This is the visible ceiling of a one-person air shower. It hangs from the flat roof deck and carries the lamp and the plate with the electrical gear.

Datum: middle of the passage at the deck's underside, y toward the exit. The side walls are 800 apart, the door frames 850. The frames' heads reach 55 below the deck, and the ceiling should not hang lower. The deck has two wells, 740 x 250, at y = ±290, through which fitters work from above.

- Lamp at the centre, put in from below: body 140 across, 20 deep above the ceiling's face; rim 172; three M4 on a 158 circle, one toward +y.
- Gear plate, 10 above the ceiling: four M4 on 650 x 190 round (0, −290). It weighs about 4 kg, and a screwdriver adds 50 N.

Cables up to 8 thick lie on top. Wiped daily with 70% isopropanol; 300 a year.

A shallow tray of 1.0 stainless 304, laser-cut with four walls folded up, gives a smooth underside that stands the daily wiping. The walls' upper edges are welded to the deck.

The plan is 796 x 846, which leaves 2 on every side. The walls meet the deck outside its wells, by 7 at the ends and 27 at the sides.

The depth is 25. The lamp's 20 then leaves 5 under the deck, and the cables have 24 to lie in. The ceiling still stays 30 above the undersides of the door heads, so it costs no headroom.

The lamp's hole is 142, 1 more than the body all round. Three holes of 5.4 hold clinch nuts, because the lamp is screwed on from below. Four holes of 4 hold clinch studs for the gear plate, whose nuts are tightened from above through the well. The screwdriver may press right over one stud, and the ceiling there then carries 40/4 + 50 = 60 N.

The part in CadQuery (millimetres):

```python
"""Ceiling tray. z = 0 is its underside; the brief's datum, the deck's underside, is at z = 25."""

import cadquery as cq

WIDTH = 1200
DEPTH = 1000
SLIM_COLUMN, FAN_COLUMN = 145, 285
DOORWAY = WIDTH - SLIM_COLUMN - FAN_COLUMN
T = 1
FIT = 0.2  # the walls are this much shorter, half at each end, so that they don't touch at the corners
CLINCH_HOLE = {4: 5.4, 5: 6.4, 6: 8.7}
SET_BACK = 15  # inner walls behind the columns' edges
PASSAGE = DOORWAY + 2 * SET_BACK
FRAME_DEEP = 75
CEILING_DROP = 25
WELL_Y = 290
LAMP_D = 140
LAMP_PCD = 158
PLATE_GRID = (650, 190)
LOW = (True, True, False)


def channel(length, w, h, t):
    """A channel along y with its web on z = 0 and its legs up."""
    inside = (
        cq.Workplane("XY", origin=(0, 0, t))
        .box(w - 2 * t, length, h - t, centered=LOW)
        .edges("|Y and <Z")
        .fillet(t)
    )
    return (
        cq.Workplane("XY")
        .box(w, length, h, centered=LOW)
        .edges("|Y and <Z")
        .fillet(2 * t)
        .cut(inside)
    )


def tray(l, w, h, t):
    """A pan on z = 0 with four walls folded up; they meet corner to corner, for welding, over a square relief."""
    straight = h - 2 * t
    walls = cq.Workplane("XY", origin=(0, 0, 2 * t))
    side_walls = walls.rarray(l - t, 1, 2, 1).box(t, w - 2 * t - FIT, straight, centered=LOW)
    end_walls = (
        cq.Workplane("XY", origin=(0, 0, 2 * t))
        .rarray(1, w - t, 1, 2)
        .box(l - 2 * t - FIT, t, straight, centered=LOW)
    )
    return (
        channel(w - 4 * t, l, h, t)
        .union(channel(l - 4 * t, w, h, t).rotate((0, 0, 0), (0, 0, 1), 90))
        .union(side_walls)
        .union(end_walls)
    )


ceiling = (
    tray(PASSAGE - 4, DEPTH - 2 * FRAME_DEEP - 4, CEILING_DROP, T)
    .copyWorkplane(cq.Workplane("XY", origin=(0, 0, T)))
    .pushPoints([(0, 0)])
    .hole(LAMP_D + 2)
    .polarArray(LAMP_PCD / 2, 90, 360, 3)
    .hole(CLINCH_HOLE[4])
    .center(0, -WELL_Y)
    .rarray(*PLATE_GRID, 2, 2)
    .hole(4)  # clinch studs M4
)

result = ceiling
```
